A lidar 103 mm across, its optics spinning in a housing fixed to the cradle, sits in a cradle that itself turns once a second under a drone, and the cradle needs a cover over the lidar's free end. Take the lidar's axis as the origin, in the plane of its end face. The cradle's back is 84 mm wide, lies from x = −68 to −38 in the same plane, and has M3 threads at x = −62 and −44, y = ±38. The lidar isn't fastened at this end. The cover lies 38 mm off the turning axis, so every gram loads the drive and the aircraft. It must stand 3 g landings and ordinary handling, in rain. 400 are needed each year.

The cover carries little and should weigh little, but a hand will grip it. I mill it from 6061-T6, 9 mm deep, following the lidar's 103 mm circle and the 84 mm back. A solid plate of that outline, about 10,300 mm² × 9 mm, would weigh 0.25 kg, so I pocket it from the lidar's side and keep the outer face smooth.

The floor is only 1 mm thick. Six ribs, 1.5 mm wide and 3 mm high, run out from the lidar's axis to stiffen it, and a 2 mm rim stands round the circle.

At the two sides over the back the rim widens to 8 mm to hold the four M3 screws. Their heads sit in 6.5 mm counterbores, 3.5 mm deep, so nothing stands out of the turning face. Pocket corners of 5.5 mm radius let a stout cutter clear them quickly.

CAD program (FreeCAD, mm):

```python
"""Cradle cap. Here the lidar's axis lies at x = 143, the cap's outer face at z = 0 and the lidar's end face at z = 9."""

import math
import FreeCAD as App
import Part
from FreeCAD import Vector

CLEAR = {2: 2.4, 2.2: 2.6, 2.5: 2.9, 2.9: 3.4, 3: 3.4, 4: 4.5}
CRADLE_X = (75, 105)
LIDAR_X = 143
LIDAR_D = 103
CRADLE_HALF = 42
CRADLE_T = 9
CRADLE_SCREWS, CRADLE_BORE = [(x, y) for x in (81, 99) for y in (-38, 38)], 6.5  # DIN 974 counterbore for M3
CRADLE_R, CAP_SKIN, CAP_RIBS = 5.5, 1, (6, 1.5, 3)  # corners of the plates' pockets; the cap's floor and its ribs: count, width, height


def pegs(places, d, start, end):
    """A cylinder at each place (x, y), from one height to another."""
    return [Part.makeCylinder(d / 2, end - start, Vector(x, y, start)) for x, y in places]


def cradle_plan(inset):
    """An end plate's outline, or its pocket's."""
    x, y, r = CRADLE_X[0] + inset, CRADLE_HALF - 4 * inset, 2.75 * inset
    radius = LIDAR_D / 2 - inset

    # the bend between the straight side and the round end
    reach = math.sqrt((radius + CRADLE_R) ** 2 - (y + CRADLE_R) ** 2)
    bend = Vector(LIDAR_X - reach, y + CRADLE_R, 0)
    inward = (Vector(LIDAR_X, 0, 0) - bend).normalize()
    halfway = (inward + Vector(0, -1, 0)).normalize()
    meet, foot = bend + inward * CRADLE_R, Vector(bend.x, y, 0)

    upper = [
        Part.Arc(meet, bend + halfway * CRADLE_R, foot).toShape(),
        Part.LineSegment(foot, Vector(x + r, y, 0)).toShape(),
    ]
    if r:
        sag = r * (1 - math.sqrt(0.5))
        upper.append(Part.Arc(Vector(x + r, y, 0), Vector(x + sag, y - sag, 0), Vector(x, y - r, 0)).toShape())
    lower = [edge.mirror(Vector(0, 0, 0), Vector(0, 1, 0)) for edge in reversed(upper)]
    round_end = Part.Arc(Vector(meet.x, -meet.y, 0), Vector(LIDAR_X + radius, 0, 0), meet).toShape()
    flat_end = Part.LineSegment(Vector(x, y - r, 0), Vector(x, r - y, 0)).toShape()
    return Part.Face(Part.Wire([round_end] + upper + [flat_end] + lower))


def cradle_plate(skin):
    """A pocketed end plate: its outer face lies at z = 0."""
    plate = cradle_plan(0).extrude(Vector(0, 0, CRADLE_T))
    pocket = cradle_plan(2).translated(Vector(0, 0, skin)).extrude(Vector(0, 0, CRADLE_T - skin))
    plate = plate.cut(pocket)
    for peg in pegs(CRADLE_SCREWS, CLEAR[3], 0, CRADLE_T) + pegs(CRADLE_SCREWS, CRADLE_BORE, 0, 3.5):
        plate = plate.cut(peg)
    return plate


count, width, height = CAP_RIBS
axis = Vector(LIDAR_X, 0, 0)
angles = [360 * k / count for k in range(count)]
ways = [Vector(math.cos(math.radians(a)), math.sin(math.radians(a)), 0) for a in angles]

cap = cradle_plate(CAP_SKIN + height)
bays = cradle_plan(2).translated(Vector(0, 0, CAP_SKIN)).extrude(Vector(0, 0, height))
for angle in angles:
    rib = Part.makeBox(LIDAR_D, width, height, Vector(LIDAR_X, -width / 2, CAP_SKIN))
    bays = bays.cut(rib.rotated(axis, Vector(0, 0, 1), angle))

for bay in bays.Solids:
    # upright edges along the ribs
    corners = [
        e for e in bay.Edges
        if e.BoundBox.ZLength > height / 2
        and any(abs((e.CenterOfMass - axis).cross(way).z) < width for way in ways)
    ]
    cap = cap.cut(bay.makeFillet(CRADLE_R, corners))

result = cap.removeSplitter()
Part.show(result)
```
